A hand-pulled pin locks the tilt of a chromatography column by dropping into a 316L disc, in blind holes 10.4 mm wide and 6 mm deep. Measured back from the disc's face, a 10 mm guide in 316L runs from 6 to 20 mm; a gland follows, whose front end at 24 mm stops the pin when pulled and whose end wall, from 50 to 54 mm, has a 5.2 mm hole; a spring of 5.8 mm bore and 7.6 mm outside, 45 mm long when free and with a rate of 1.06 N/mm, pushes forward from that wall, and a knob with an M5 thread 8.5 mm deep rests on the gland's end. The column can load the pin sideways with 420 N, it should take 10 to 30 N to pull, salt buffer reaches it, and the yearly number is 100.

The pin slides in 316L at every tilt, and a pin of the same soft steel would tend to gall. I turn it from 17-4PH bar bought already aged to H1150, which is harder and needs no heat treatment here. Of the aged conditions this one is the least prone to crack in salt, but 17-4PH pits sooner than 316L, so spilt buffer must be rinsed off.

The nose is 9.94 mm across, 0.06 mm under the guide, and enters the disc by 5 mm, so it never touches the hole's floor. The side load acts 8.5 mm ahead of the guide: 420 N × 8.5 mm / 96 mm³ = 37 MPa, which is low.

The nose is 22 mm long and ends in a shoulder 17 mm behind the disc's face. There the spring is squeezed to 33 mm and pushes with 13 N. Pulled back 7 mm, the shoulder meets the gland, the force is 20 N and the tip is 2 mm clear of the disc.

A 5 mm stem passes through spring and gland, and its last 7 mm is threaded M5 for the knob. A 0.5 mm chamfer helps the tip find the hole.

CAD program (FreeCAD, mm):

```python
"""Lock pin. z = 0 is 31 mm behind the disc's face, and z points back, away from the disc."""

import FreeCAD as App
import Part
from FreeCAD import Vector

POST_D = 80
SLEEVE_L = 85
SLEEVE_Y = 1
BUSH_RIM_T = 2
DISC_Y = SLEEVE_Y - SLEEVE_L - BUSH_RIM_T
LUG_T = 25
GLAND_L = 23
GLAND_STUD = 7
LOCK_PULL = 7
PIN_D, PIN_PLAY, PIN_IN, PIN_STEM, PIN_THREAD = 10, 0.06, 5, 5, 7
LOCK_Y = LUG_T - POST_D
PIN_SEAT = -GLAND_STUD - LOCK_PULL
EDGE = 0.5


def Round(d, z0, z1):
    """A cylinder of diameter d on the z axis, from z0 up to z1."""
    return Part.makeCylinder(d / 2, z1 - z0, Vector(0, 0, z0))


def rims(p, d, *heights):
    """The round edges of diameter d at these heights."""
    return [e for e in p.Edges if isinstance(e.Curve, Part.Circle) and abs(2 * e.Curve.Radius - d) < 0.001 and any(abs(e.Curve.Center.z - z) < 0.001 for z in heights)]


tip = DISC_Y - PIN_IN - LOCK_Y
p = Round(PIN_D - PIN_PLAY, tip, PIN_SEAT)
p = p.fuse(Round(PIN_STEM, PIN_SEAT, GLAND_L + PIN_THREAD)).removeSplitter()  # M5 at its end
p = p.makeChamfer(EDGE, rims(p, PIN_D - PIN_PLAY, tip) + rims(p, PIN_STEM, GLAND_L + PIN_THREAD))

result = p
Part.show(result)
```
